- Holds one side of a benchtop instrument's plastic cover to its steel deck. Two an instrument, 1,000 a year.
- Datum: on the deck, midway between its two M3 threads, which lie 50 mm to each side along the rail. Outboard is towards the cover.
- The cover's inner face is 10.0 mm outboard at a height of 11.8 mm and leans inboard by 2.5° as it rises.
- The cover has 3.6 mm holes at that height, 75 mm to each side of the datum. Their M3 screws come from outside, square to the wall, and can't be held from inside.
- Load: someone lifts the 16.5 kg instrument by its cover; allow 90 N upwards on each side.
- Room: 5.5 mm inboard of the screw line; 84 mm along one way and 92 mm the other.
- Occasional splashes of salt buffer.

The screws need fixed threads behind a leaning plastic wall, so the rail is an angle: a foot on the deck and a leg that lies flat against the cover. I fold it from 1.5 mm DC01 to an inside angle of 87.5°, which matches the wall's lean. One laser-cut blank with one bend needs no tool of its own.

The leg has two 4.2 mm holes for pressed-in M3 nuts, so nobody has to reach inside. The foot has two 3.6 mm clearance holes and ends 5 mm inboard of them, within the room.

Under 90 N the foot bends over the 9.7 mm from leg to screws: 870 N mm. If only 20 mm of width works at each screw, that is 870 / (40 x 1.5² / 6) = 58 MPa, well below yield. At 166 mm long, the rail reaches 8 mm past its outer holes. An 8 µm zinc coat protects it from splashes.

The part in OpenSCAD (millimetres):

```openscad
// Cover rail.

$fn = 96;

DECK_Z = 75;
SHEET_T = 1.5;
SHEET_R = 1.5;
WALL = 3.5;
HOUSING_HALF = 177;
SIDE_DRAFT = 2.5;
HOUSING_SCREW_Y = [235, 385];
HOUSING_SCREW_Z = 87;
RAIL_FOOT = 15;
RAIL_UP = 19;
COVER_RAIL_L = 166;
COVER_RAIL_SCREWS = [-50, 50];
COVER_RAIL_Y = (HOUSING_SCREW_Y[0] + HOUSING_SCREW_Y[1]) / 2;
eps = 0.01;

RAIL_SCREW_X = HOUSING_HALF - WALL - RAIL_FOOT + 4.5;
RAIL_NORMAL = [cos(SIDE_DRAFT), 0, sin(SIDE_DRAFT)];
RAIL_ORIGIN = [RAIL_SCREW_X, 0, DECK_Z];

// The housing's side at the height of its screws.
function side_wall(inward = 0) =
    [HOUSING_HALF - (HOUSING_SCREW_Z - DECK_Z) * tan(SIDE_DRAFT), 0, HOUSING_SCREW_Z] - RAIL_NORMAL * inward;

RAIL_SPOT = side_wall(WALL);

middle = side_wall(WALL + SHEET_T / 2) - RAIL_ORIGIN;

// The leg's centre line at height z.
function leg_x(z) = middle.x - (z - middle.z) * tan(SIDE_DRAFT);

function arc(centre, r, from, to, steps = $fn / 4) =
    [for (i = [0:steps]) let (a = from + (to - from) * i / steps) centre + r * [cos(a), sin(a)]];

// The section of the sheet: a flat foot, the bend and the leaning leg.
module folded(t, r) {
    bend = [leg_x(t + r) - (r + t / 2) / cos(SIDE_DRAFT), t + r];
    top = [leg_x(RAIL_UP), RAIL_UP];
    normal = [cos(SIDE_DRAFT), sin(SIDE_DRAFT)];
    polygon(concat(
        [[-5, 0]],
        arc(bend, r + t, -90, SIDE_DRAFT),
        [top + normal * t / 2, top - normal * t / 2],
        arc(bend, r, SIDE_DRAFT, -90),
        [[-5, t]]
    ));
}

module drill(d, depth) {
    translate([0, 0, -eps])
        cylinder(d = d, h = depth + 2 * eps);
}

difference() {
    rotate([90, 0, 0])
        linear_extrude(COVER_RAIL_L, center = true)
            folded(SHEET_T, SHEET_R);

    for (y = COVER_RAIL_SCREWS)
        translate([0, y, 0])
            drill(3.6, SHEET_T);

    for (y = HOUSING_SCREW_Y)
        translate(RAIL_SPOT - RAIL_ORIGIN + [0, y - COVER_RAIL_Y, 0])
            rotate([0, -90 - SIDE_DRAFT, 0])
                drill(4.2, SHEET_T);
}
```
